The robot's encoders need a backup battery, and it has to be changed through a window in the front of the base. Design the support that holds it up to that window.

Origin: top of the bottom plate, in the plane that the battery's back rests against; x points to the window. The bottom plate has two M3 threads at x = −14, y = ±8. The battery weighs 38 g and is fixed by two M3 × 8 screws through 5 mm ears, at heights 57.9 and 127.9 mm, in the middle. Its ears end at 132.9 mm.

A motor stands behind: its flat side is at x = −5 from about 76 mm upward, and its lower end is about 51 mm above the plate. When somebody pushes a new battery in, with about 10 N, the support must not touch the motor. Dry and closed inside. 800 a year.

One bent strip does it: laser-cut from 3 mm DC01, folded once, tapped and zinc plated.

The upright is 30 mm wide and 136 mm high, a little above the battery's ears. Its front is the battery's plane, so its back is 2 mm from the motor, and the battery screws' tips are flush with it. A 10 N push at the upper screw bends it by 10 × 128³ / (3 × 210,000 × 67.5) = 0.5 mm. The foot gives too: the 12.5 mm between its screws and the middle of the upright's sheet carry the same 1,280 N mm, which moves the upper screw by another 1,280 × 12.5 × 128 / (210,000 × 67.5) = 0.14 mm. Together that is 0.64 mm, and 0.7 mm at the top edge, so the support stays 1.3 mm clear of the motor; that is to be tested. Sheet of 2 mm would be too soft: the screw's tip would stand 1 mm out of its back, again 2 mm from the motor, but would move 0.64 × (3/2)³ = 2.2 mm and touch.

The foot is 22 mm long and points backward, under the motor, where there is height to spare. That keeps the space in front of the battery free for the hand. It has two 3.4 mm holes for the screws in the bottom plate. These are M3 × 6, 1 mm longer than a 2 mm foot would take.

The battery's M3 threads are cut straight into the sheet. Three millimetres gives six turns, enough for 38 g, and nobody has to hold a nut behind it. The bend is 3 mm inside.

The model, in FreeCAD:

```python
"""Battery stand. Holds the battery up to the front window, where it is changed with the robot bolted down"""

import math
import FreeCAD as App
import Part
from FreeCAD import Vector

GASKET_GAP = 0.85
PAD_HEIGHT = 5


def both(half):
    """A list of places with its mirror image across X, anticlockwise."""
    return [*half, *((x, -y, *rest) for x, y, *rest in reversed(half) if y)]


CLEAR = {3: 3.4, 4: 4.5, 5: 5.5, 6: 6.6, 8: 9, 10: 11}

SHEET = 3  # 2 would let a push on the battery bring the upper screw's tip against the motor
BATTERY_X = 45
BATTERY_Z = 97
BATTERY_SCREWS = both([(0, 35)])
STAND_FOOT, STAND_WIDTH, STAND_TOP, STAND_PLACES = 22, 30, 140, both([(BATTERY_X - 14, 8)])


def sheet_angle(height, foot, width):
    """Its upright's outer face is x = 0, and its foot points to -X."""
    def point(x, z):
        return Vector(x, -width / 2, z)

    def line(start, end):
        return Part.LineSegment(point(*start), point(*end)).toShape()

    def bend(radius):
        """A quarter turn about the bend's centre, from the upright to the foot."""
        c, k = 2 * SHEET, radius * math.sqrt(0.5)
        return Part.Arc(point(radius - c, c), point(k - c, c - k), point(-c, c - radius)).toShape()

    side = Part.Wire([
        line((0, height), (0, 2 * SHEET)),
        bend(2 * SHEET),
        line((-2 * SHEET, 0), (-foot, 0)),
        line((-foot, 0), (-foot, SHEET)),
        line((-foot, SHEET), (-2 * SHEET, SHEET)),
        bend(SHEET),
        line((-SHEET, 2 * SHEET), (-SHEET, height)),
        line((-SHEET, height), (0, height)),
    ])
    return Part.Face(side).extrude(Vector(0, width, 0))


STAND_Z = PAD_HEIGHT - GASKET_GAP
BATTERY_TAPS = [Vector(0, y, z + BATTERY_Z - STAND_Z) for y, z in BATTERY_SCREWS]

stand = sheet_angle(STAND_TOP - STAND_Z, STAND_FOOT, STAND_WIDTH)
cuts = [Part.makeCylinder(CLEAR[3] / 2, SHEET + 2, Vector(x - BATTERY_X, y, -1)) for x, y in STAND_PLACES]
cuts += [Part.makeCylinder(3 / 2, SHEET + 2, mouth + Vector(1, 0, 0), Vector(-1, 0, 0)) for mouth in BATTERY_TAPS]

result = stand.cut(cuts)
Part.show(result)
```
